A cleaning robot's battery stands between two upright walls, which also carry the wheel suspension. Design the right-hand wall. Measure x outward from the robot's midline, y rearward from the suspension shaft and z from the floor.

- Locate the fixed 15 mm shaft at z 85. It pushes up with 430 N when this wheel alone meets its stop.
- Hang from the chassis plate, underside at z 160, on M5 screws from above at x 152, y 4, 45 and 85.
- Seat a 26 mm coil spring and its post under the chassis at x 157, y 110: 550 N upward. The post's M6 screw passes through.
- Hold the battery tray, top at z 46, by M5 screws from below at x 145, y 35 and 142. Half of the 9 kg battery hangs here.
- At shaft height, stay between the battery at x 124 and a bush flange at x 130.5.
- Wet floors; 2,000 a year.

The wall links three levels: chassis, shaft and tray. One sheet of 3 mm mild steel does this, laser-cut, bent and zinc-plated, with no welds.

The upright lies from x 127 to 130, clear of battery and bush. At the top a brim turns outward to x 173, so the whole spring seats on it and pushes straight into the chassis. Two feet, 28 mm wide, turn outward below for the tray.

The shaft's 430 N on 15 x 3 mm is only 9.6 MPa. Alignment matters more, so its 15.1 mm hole is reamed after bending. The holes for the five clinch nuts are drilled then too. These nuts let every M5 screw be driven from outside, with no spanner beside the battery.

A 100 x 60 mm window takes out 0.14 kg.

CAD program (CadQuery, mm):

```python
"""Right bay wall, where it stands in the robot: outward is -x, the suspension shaft lies at y = 80 (the brief's y = 0), and the floor is z = 0."""

import math
import cadquery as cq

T3 = 3
CHASSIS_Z = 160
BAY_X, BAY_WALL_Y, BAY_FEET_Y, TRAY_Z = 127, (67, 236), (115, 222), 46  # inside of the battery's bay
WHEEL_D = 170
AXLE_Z = WHEEL_D / 2
PIVOT_Y = 80
SHAFT_D = 15
ARM_X = (136, 178)
SPRING_Y = 190
ARM_MID = sum(ARM_X) / 2

BAY_SCREWS = [(-152, y) for y in (84, 125, 165)]
TRAY_SCREWS = [(-145, y) for y in BAY_FEET_Y]
SPRING_POST_SCREWS = [(-ARM_MID, SPRING_Y)]

CLINCH_HOLE = 6.4


def flange(start, end, z, out, length, t):
    """A right-angle bend and its leg, on a sheet's edge. start, end: that edge's ends in y; out: 1 bends it at the top, -1 at the bottom; the leg's tip lies a length out from the sheet."""
    face = -BAY_X - t
    mid = math.sqrt(0.5)
    return (
        cq.Workplane("XZ", origin=(face, start, z))
        .moveTo(t, 0)
        .threePointArc((-t + 2 * t * mid, out * 2 * t * mid), (-t, out * 2 * t))
        .lineTo(-length, out * 2 * t)
        .lineTo(-length, out * t)
        .lineTo(-t, out * t)
        .threePointArc((-t + t * mid, out * t * mid), (0, 0))
        .close()
        .extrude(start - end)
    )


# Carries the pivot shaft and the spring's post above, and the battery's tray below.
(front, rear), low, high = BAY_WALL_Y, TRAY_Z + 2 * T3, CHASSIS_Z - 2 * T3

wall = (
    cq.Workplane("XY", origin=(-BAY_X - T3, front, low))
    .box(T3, rear - front, high - low, centered=False)
)
window = (
    cq.Workplane("XY", origin=(-BAY_X - T3 / 2, 165, 102))
    .box(3 * T3, 100, 60)
    .edges("|X")
    .fillet(12)
)
wall = wall.cut(window)

wall = wall.union(flange(front, rear, high, 1, 43, T3))
for y in BAY_FEET_Y:
    wall = wall.union(flange(y - 14, y + 14, low, -1, 24, T3))

top = cq.Workplane("XY", origin=(0, 0, CHASSIS_Z))
bay_holes = top.pushPoints(BAY_SCREWS).circle(CLINCH_HOLE / 2).extrude(-2 * T3)
spring_post_hole = top.pushPoints(SPRING_POST_SCREWS).circle(6.6 / 2).extrude(-2 * T3)
tray_holes = (
    cq.Workplane("XY", origin=(0, 0, TRAY_Z))
    .pushPoints(TRAY_SCREWS)
    .circle(CLINCH_HOLE / 2)
    .extrude(2 * T3)
)
shaft_hole = (
    cq.Workplane("YZ", origin=(-BAY_X, 0, 0))
    .center(PIVOT_Y, AXLE_Z)
    .circle((SHAFT_D + 0.1) / 2)
    .extrude(2 * T3, both=True)
)

result = wall.cut(bay_holes).cut(spring_post_hole).cut(tray_holes).cut(shaft_hole)
```
